Each leg of a drone is a 25 mm carbon tube, splayed 22.5° from vertical, that crews pull out by hand for transport. Design the holder that joins it to the belly, 400 a year. Its flat top bears on a level pad 42 x 24 mm. From the point where the leg's axis meets that pad, two M5 screws come down 27 mm inboard and 3 mm outboard, reaching 8 mm into the holder. The leg's upper end lies 16 mm short of that point along the axis. A cam clamp draws the holder shut: an M4 rod running fore and aft, a 7 mm nut on one side and a 12 mm saddle washer on the other. In a hard landing the skid pushes up with 196 N, 146 mm outboard of the holder's mouth. Nothing may bend.

The holder must be stiff as a bracket yet springy as a clamp, so I mill both from one piece of 6061-T6 and part them with slits. The bore is 25.05 mm and 38 mm deep, and the leg bottoms in it, so landing force goes straight into metal.

The lowest 12 mm is a plain sleeve with a 1.5 mm wall. Above it, up to 26 mm, comes a band with a 3 mm wall and a 14 mm wide ear on the inboard side. A 1.5 mm slit splits sleeve, band and ear, and a cross slit above frees both jaws from the solid head. There the outer half of the ring remains. Even if the tube helped nothing, landing would put less than 140 MPa on it.

The lengthwise slit reaches 19 mm in from the ear's end. A 50 mm saw would have room for a 12 mm arbor, and the bore of such a saw is already 13 mm. So the slit is drawn for a 63 mm saw on collars of at most 24 mm, its centre 41.5 mm inboard of the leg's axis and 14 mm above the mouth; this only grazes the gusset, by 0.3 mm.

The head is cut at 22.5° to lie flat on the pad and reaches inboard over a sloping gusset to the far screw. Its threads are 9.5 mm deep. A shallow slot in the ear keeps the clamp's nut from turning.

The model, in CadQuery:

```python
"""Leg socket. The origin is the middle of its mouth; z runs up the leg's axis, which meets the pad at z = 54, and x points outboard."""

import math
import cadquery as cq

M4_CLEAR = 4.5
LEAD_IN = 0.5
SPLAY = 22.5
LEG_TOP_X = 130
LEG_D = 25
FOOT_H, FOOT_DEPTH, FOOT_SLEEVE, FOOT_BAND = 54, 38, (28, 12), (31, 26)  # leg socket; sleeve and band as diameter, height from the mouth
FOOT_HEEL, FOOT_GUSSET, FOOT_WINDOW, FOOT_BLEND = -37, 35, (-13, 49, 10), 5.2  # the gusset's slope in degrees
FOOT_TAP = 9.5
FOOT_CLEAR, FOOT_SQUARE = 30, 41  # the band's outline, and the round of the outer side, reach up to here
EAR_X, EAR_W, SLIT_W, SLIT_SAW, SLIT_AT = -29, 14, 1.5, 63, (-41.5, 14)  # the saw's centre; its collars, up to 24 across, clear the ear
CROSS_SLIT_Z, CROSS_SLIT_X = 25.5, -2  # it frees both jaws of the band from the head
CLAMP_X = -22.5
CLAMP_Z = 19
NUT_SEAT, NUT_SEAT_X, NUT_SEAT_DEPTH = (19, 7.1), -26.5, 0.8
LEG_PLAY = 0.05
POST_X = 118
POST_HOLES = (-15, 15)


def foot_top(x):
    """Height of the leg socket's slanted top face."""
    return FOOT_H - x * math.tan(math.radians(SPLAY))


FOOT_TAPS = [(POST_X + x - LEG_TOP_X, 0) for x in POST_HOLES]


def foot_side():
    """The leg socket seen from ahead: slanted top, heel and ear; it runs past the tube outboard and to both sides."""
    band, slope = FOOT_BAND[0] / 2, math.radians(FOOT_GUSSET)
    apex = FOOT_BLEND / math.tan(slope / 2) - FOOT_BLEND - band
    outboard = 2 * band
    return (
        cq.Workplane("XZ")
        .polyline([(outboard, 0), (outboard, foot_top(outboard)), (FOOT_HEEL, foot_top(FOOT_HEEL)),
                   (FOOT_HEEL, FOOT_BAND[1] + (apex - FOOT_HEEL) * math.tan(slope)),
                   (apex, FOOT_BAND[1]), (EAR_X, FOOT_BAND[1]), (EAR_X, 0)])
        .close()
        .extrude(2 * band, both=True)
        .edges(cq.selectors.NearestToPointSelector((apex, 0, FOOT_BAND[1])))
        .fillet(FOOT_BLEND)
    )


def foot_band():
    """The clamp's band with its two ears, from the sleeve up to the head."""
    band, ear = FOOT_BAND[0] / 2, EAR_W / 2
    blend_y = ear + FOOT_BLEND
    blend_x = -math.sqrt((band + FOOT_BLEND) ** 2 - blend_y ** 2)
    touch_x, touch_y = (v * band / (band + FOOT_BLEND) for v in (blend_x, blend_y))
    return (
        cq.Workplane("XY", origin=(0, 0, FOOT_SLEEVE[1]))
        .moveTo(EAR_X, -ear)
        .lineTo(blend_x, -ear)
        .tangentArcPoint((touch_x, -touch_y), relative=False)
        .tangentArcPoint((0, -band), relative=False)
        .tangentArcPoint((band, 0), relative=False)
        .tangentArcPoint((0, band), relative=False)
        .tangentArcPoint((touch_x, touch_y), relative=False)
        .tangentArcPoint((blend_x, ear), relative=False)
        .lineTo(EAR_X, ear)
        .close()
        .extrude(FOOT_CLEAR - FOOT_SLEEVE[1])
    )


def nut_seat():
    """The slot that locks the clamp's nut; with the lever open the nut lifts out of it and is set by sixths of a turn."""
    return (
        cq.Workplane("XZ", origin=(NUT_SEAT_X, EAR_W / 2, CLAMP_Z))
        .slot2D(*NUT_SEAT)
        .extrude(NUT_SEAT_DEPTH)
    )


band = FOOT_BAND[0] / 2
sleeve = cq.Workplane("XY").circle(FOOT_SLEEVE[0] / 2).extrude(FOOT_SLEEVE[1])
# round on the outer side, square towards the heel
shoulder = (
    cq.Workplane("XY", origin=(0, 0, FOOT_CLEAR))
    .moveTo(FOOT_HEEL, -band)
    .lineTo(0, -band)
    .tangentArcPoint((band, 0), relative=False)
    .tangentArcPoint((0, band), relative=False)
    .lineTo(FOOT_HEEL, band)
    .close()
    .extrude(FOOT_SQUARE - FOOT_CLEAR)
)
head = (
    cq.Workplane("XY", origin=(FOOT_HEEL, 0, FOOT_SQUARE))
    .box(band - FOOT_HEEL, 2 * band, FOOT_H, centered=(False, True, False))
)

bore = (LEG_D + LEG_PLAY) / 2
leg = (
    cq.Workplane("XZ")
    .polyline([(0, 0), (bore + LEAD_IN, 0), (bore, LEAD_IN), (bore, FOOT_DEPTH), (0, FOOT_DEPTH)])
    .close()
    .revolve(360, (0, 0, 0), (0, 1, 0))
)

# the slit runs out in the saw's arc
slit = (
    cq.Workplane("XZ")
    .center(SLIT_AT[0], SLIT_AT[1] - SLIT_SAW / 2)
    .slot2D(2 * SLIT_SAW, SLIT_SAW, 90)
    .extrude(SLIT_W / 2, both=True)
)
cross_slit = (
    cq.Workplane("XY", origin=(CROSS_SLIT_X + FOOT_HEEL, 0, CROSS_SLIT_Z))
    .box(-FOOT_HEEL, 2 * band, SLIT_W, centered=(False, True, False))
)

clamp_hole = cq.Workplane("XZ").center(CLAMP_X, CLAMP_Z).circle(M4_CLEAR / 2).extrude(band, both=True)
window = cq.Workplane("XZ").center(*FOOT_WINDOW[:2]).circle(FOOT_WINDOW[2] / 2).extrude(band, both=True)
taps = (
    cq.Workplane("XY", origin=(0, 0, FOOT_H))
    .transformed(rotate=(0, SPLAY, 0))
    .pushPoints(FOOT_TAPS)
    .circle(2.5)
    .extrude(-FOOT_TAP)
)

result = (
    head
    .union(shoulder)
    .union(foot_band())
    .union(sleeve)
    .intersect(foot_side())
    .cut(leg)
    .cut(slit)
    .cut(cross_slit)
    .cut(clamp_hole)
    .cut(window)
    .cut(nut_seat())
    .cut(taps)
)
```
